A tracked mower's frame stands on each of its two track beams through three short posts, and this part joins one post to the beam; 1,800 are needed a year. Measured outward from the frame's side face, the 40 × 40 mm hollow post is centred at 20 mm, and the beam's flat top starts at 21 mm, with two M10 bolts at 41 mm, 34 mm to each side of the post's axis. A neighbouring tube stands on the beam from 57.5 mm outward. In the worst case the track pushes up with 1.6 kN at 80 mm, outdoors in mud and water that must not collect in the post.

The load acts outside the bolts, so the beam levers against the foot's outer edge. I put that edge at 55 mm, 2.5 mm short of the neighbouring tube. The bolts then pull with 1.6 × 25 / 14 = 2.9 kN, and the edge carries 4.5 kN.

At the bolt line 74 mm of plate is left beside the holes. In 6 mm S235 the stress there is 4,460 × 14 / 444 = 141 MPa. A 4 mm plate would see 316 MPa and yield.

The foot is a flat laser-cut plate, 59 × 96 mm, with 11 mm bolt holes. It runs 4 mm past the post on the frame side, which leaves a ledge for the weld. A 10 mm hole under the post drains it over the beam's rounded edge.

The part in build123d (millimetres):

```python
"""Beam foot."""

from math import radians, sin, tan
from build123d import *

TUBE = 40
FRAME_X = 435
FOOT_T, FOOT_BOLT_X, FOOT_BOLT_Y = 6, 476, 34


class Outline(BaseSketchObject):
    """A closed outline through corners (x, y) or (x, y, radius)."""

    def __init__(self, *corners, mode=Mode.ADD):
        if sum(a[0] * b[1] - b[0] * a[1] for a, b in zip(corners, (*corners[1:], corners[0]))) < 0:
            corners = corners[::-1]
        points, runs = [Vector(*c[:2]) for c in corners], []
        for k, p in enumerate(points):
            a, b = (points[k - 1] - p).normalized(), (points[(k + 1) % len(points)] - p).normalized()
            r, half = (*corners[k], 0)[2], radians(a.get_angle(b)) / 2
            runs.append((p + a * r / tan(half), p + (a + b).normalized() * (r / sin(half) - r), p + b * r / tan(half)) if r else (p,))
        edges = []
        for run, following in zip(runs, runs[1:] + runs[:1]):
            edges += [Edge.make_three_point_arc(*run)] if len(run) == 3 else []
            edges += [Edge.make_line(run[-1], following[0])] if (run[-1] - following[0]).length > 1e-6 else []
        super().__init__(Face(Wire(edges)), mode=mode)


class Holes(BaseSketchObject):
    """Round holes of one diameter in a sketch."""

    def __init__(self, d, *centres):
        super().__init__(Sketch([Pos(*c) * Face(Wire.make_circle(d / 2)) for c in centres or [(0, 0)]]), mode=Mode.SUBTRACT)


with BuildPart() as foot:
    with BuildSketch():
        Outline((-4, -48, 4), (55, -48, 8), (55, 48, 8), (-4, 48, 4))
        Holes(11, *[(FOOT_BOLT_X - FRAME_X, s * FOOT_BOLT_Y) for s in (-1, 1)])
        Holes(10, (TUBE / 2, 0))  # drain
    extrude(amount=FOOT_T)

result = foot.part
```
